- Job: close the front of a delivery van's welded aluminium frame and back up its plastic bumper.
- Datum: midway between the two frame rails' front faces, level with their tops; y forward, z up.
- Rails: 60 wide, 120 high, centred at x = ±370, ending at y = 0.
- Bumper: inner face flat at y = 63 out to x = ±534, then swept back 32.7° in plan. It wants backing to about x = ±750, through two rows of foam tape, 20 wide and 3 thick, centred at z = ±28.
- Three M6 studs, 75 long, point rearward from the bumper at z = 0, x = 0 and ±430. The middle one locates; the outer two shift 2 mm with heat.
- Wheel-arch liners begin at y = −228.
- Load: steady 10 kN push at the middle.
- Road salt and spray. 50 a year.

The beam has to follow the bumper and still span 740 mm between the rails. I bend one 6061 box section, 60 × 80 × 3 mm, which welds straight to the rails. It is bent as T4 and aged to T6 before welding: the bends stretch its outer wall by 30/240 = 12.5%, and T6 breaks at about 10%. Three lengths mitred at the corners would put welds where a corner knock lands.

The 60 mm depth fills the space between rail ends and tape. The 80 mm height gives both tape rows a full seat, since they reach to ±38.

The push makes 10 kN × 740/4 = 1.85 kN·m. At the middle stud's holes the section has 14.6 cm³, so the stress is 127 MPa, about half of the proof stress.

Both bends have a 240 mm centreline radius and start at x = 454, so the outer studs still pass through flat walls. The middle stud has 6.6 mm holes, the outer ones 11 mm, which lets the bumper grow. Only the lower 40 mm of the back face meets the rails, so those welds need care.

Round the bends the beam doesn't follow the bumper closely enough for a single layer of tape. Its front face turns on a 270 mm radius, so over some 150 mm at each corner one layer would stand short of the bumper, by up to 9 mm even though the bumper's own corner is rounded off by 3 mm. A tighter bend would stretch the outer wall still more. I therefore ask the tape's designer for three more layers on both rows there, 100, 60 and 30 mm long, the longest first, all centred on the bend at x = ±530. They match the gap to within 2 mm, and where they stand proud the foam gives. The tape still lacks these layers, and until it has them the bumper's corners go without backing.

CAD program (OpenSCAD, mm):

```openscad
// Front beam. Here y points rearward and the rails' front faces lie at y = -588; z = 0 is level with the rails' tops.

$fn = 96;
eps = 0.01;

SKIRT_WALL = 4;
SKIRT = [[535, -655], [826, -468]];  // the bumper's front corner and its side, in plan
TAPE = [20, 3];  // width and thickness; the bumper slides on it as it grows with heat
SKIRT_BED = SKIRT_WALL + TAPE[1];
CRASH = [60, 80, 3];  // width, height and wall
CRASH_R = 240;
WING = 270;
FRAME_Y = SKIRT[0][1] + SKIRT_BED + CRASH[0];
BUMPER_STUD_HOLES = [[-430, 11], [0, 6.6], [430, 11]];  // x and diameter: the middle one locates the bumper, the others let it grow

MIDDLE = SKIRT_BED + CRASH[0] / 2;  // from the skirt to the beam's middle line
BEND = atan2(SKIRT[1][1] - SKIRT[0][1], SKIRT[1][0] - SKIRT[0][0]);
BEND_STEPS = 36;
BEND_CENTRE = [
    SKIRT[0][0] - (MIDDLE + CRASH_R) * tan(BEND / 2),
    SKIRT[0][1] + MIDDLE + CRASH_R
];

// The right-hand bend and wing of a line, at depth behind the beam's middle line.
function wing_line(depth, extra) = [
    for (i = [0:BEND_STEPS])
        let (a = BEND * i / BEND_STEPS)
        BEND_CENTRE + (CRASH_R - depth) * [sin(a), -cos(a)],
    SKIRT[0] + (WING + extra) * [cos(BEND), sin(BEND)]
        + (MIDDLE + depth) * [-sin(BEND), cos(BEND)]
];

function reversed(points) = [for (i = [len(points) - 1:-1:0]) points[i]];

// The section of a bent sheet, centred on the beam's middle line; extra lengthens both ends.
module strip(thickness, extra = 0) {
    right = concat(
        wing_line(-thickness / 2, extra),
        reversed(wing_line(thickness / 2, extra))
    );
    left = [for (p = reversed(right)) [-p[0], p[1]]];
    polygon(concat(right, left));
}

// A box section bent in the xy plane, its width in that plane.
module bent_tube(width, height, wall) {
    difference() {
        linear_extrude(height = height, center = true)
            strip(width);
        linear_extrude(height = height - 2 * wall, center = true)
            strip(width - 2 * wall, eps);
    }
}

// Through the beam's front and back walls.
module front_beam_holes() {
    for (hole = BUMPER_STUD_HOLES)
        translate([hole[0], FRAME_Y - CRASH[0] - eps, 0])
            rotate([-90, 0, 0])
                cylinder(d = hole[1], h = CRASH[0] + 2 * eps);
}

difference() {
    bent_tube(CRASH[0], CRASH[1], CRASH[2]);
    front_beam_holes();
}
```
